This deck ties the bottom of a small indoor rover together and carries the battery tray below it. Measure from the deck's centre, x left and y aft, in mm.

Four M4 standoffs stand on it at (±23.5, -72.5) and (±21.5, 91), and are screwed from below. The tray, 140 g with its pack, hangs on M3 standoffs at (±21, ±55). Two light sensors hang on M3 screws at (±25.5, -99.5). The lamps' supports stand on M2 screws at (±18.75, -82).

Light-sensor wires with 8 x 5 plugs come up across x ±12 at y -55.5. The battery's leads rise at y 84, x -11.5 and -6.5, with a 10.2 x 5.2 plug. The tyres' inner faces are at x ±38, and the deck may be 225 long. Dry rooms; 20 a year.

Everything here bolts to one plane, and the load is small, so a flat plate is enough. I cut it by laser from 2 mm acrylic, which needs no tooling for 20 a year.

The tray's 1.4 N hangs between the M4 standoffs. The largest bending moment is about 22 N mm, at the rear M3 holes. The section there is (60 - 2 x 3.4) x 2² / 6 = 35 mm³, so the stress is 0.6 MPa. At the front M3 holes the moment is only about 14 N mm, but the front slot lies in line with them and leaves (60 - 28 - 2 x 3.4) x 2² / 6 = 17 mm³, so the stress is highest there, at 0.8 MPa.

The plate is 60 wide, which leaves 8 mm to each tyre. At 210 long it runs 5.5 mm past the light sensors' screws. Holes are 4.5, 3.4 and 2.4 for M4, M3 and M2. Two round-cornered slots, 28 x 7 at the front and 19 x 10 at the rear, pass the plugs as well as the wires, so the leads can be finished before assembly.

CAD program (CadQuery, mm):

```python
"""Lower deck."""

import cadquery as cq

CLEAR = {1.6: 1.8, 2: 2.4, 3: 3.4, 4: 4.5}  # clearance holes
SHEET = 2
BODY_W = 60
CORNER_R = 1.5
DECK_L = 210
POSTS = [(s * x, y) for x, y in ((23.5, -72.5), (21.5, 91)) for s in (1, -1)]
BELLY_POSTS = [(s * 21, y) for y in (-55, 55) for s in (1, -1)]
FRONT_SLOT = (0, -55.5, 28, 7)  # cable ways: x, y, width, length
REAR_SLOT = (-5, 83, 19, 10)
LAMP_FOOT_HOLE = 6
LAMP_PITCH = 12.5
LAMP_BOARD_Y = -88  # its back
LAMP_SCREW_X = 1.5 * LAMP_PITCH
LIGHT_X, LIGHT_Y = 25.5, -99.5  # screw of each light board


def cut_outs(outline, drilled, windows=()):
    """A flat outline less its holes (places, diameter) and its round-cornered windows."""
    flat = outline
    for places, d in drilled:
        flat = flat.faces(">Z").workplane(origin=(0, 0, SHEET)).pushPoints(places).hole(d)
    for x, y, width, length in windows:
        window = (
            cq.Workplane("XY")
            .rect(width, length)
            .extrude(SHEET)
            .edges("|Z")
            .fillet(min(2, width / 3))
            .translate((x, y, 0))
        )
        flat = flat.cut(window)
    return flat


LIGHT_SCREWS = [(s * LIGHT_X, LIGHT_Y) for s in (1, -1)]
LAMP_FEET = [(s * LAMP_SCREW_X, LAMP_BOARD_Y + LAMP_FOOT_HOLE) for s in (1, -1)]

outline = cq.Workplane("XY").rect(BODY_W, DECK_L).extrude(SHEET).edges("|Z").fillet(CORNER_R)
drilled = [(POSTS, CLEAR[4]), (BELLY_POSTS + LIGHT_SCREWS, CLEAR[3]), (LAMP_FEET, CLEAR[2])]

result = cut_outs(outline, drilled, [FRONT_SLOT, REAR_SLOT])
```
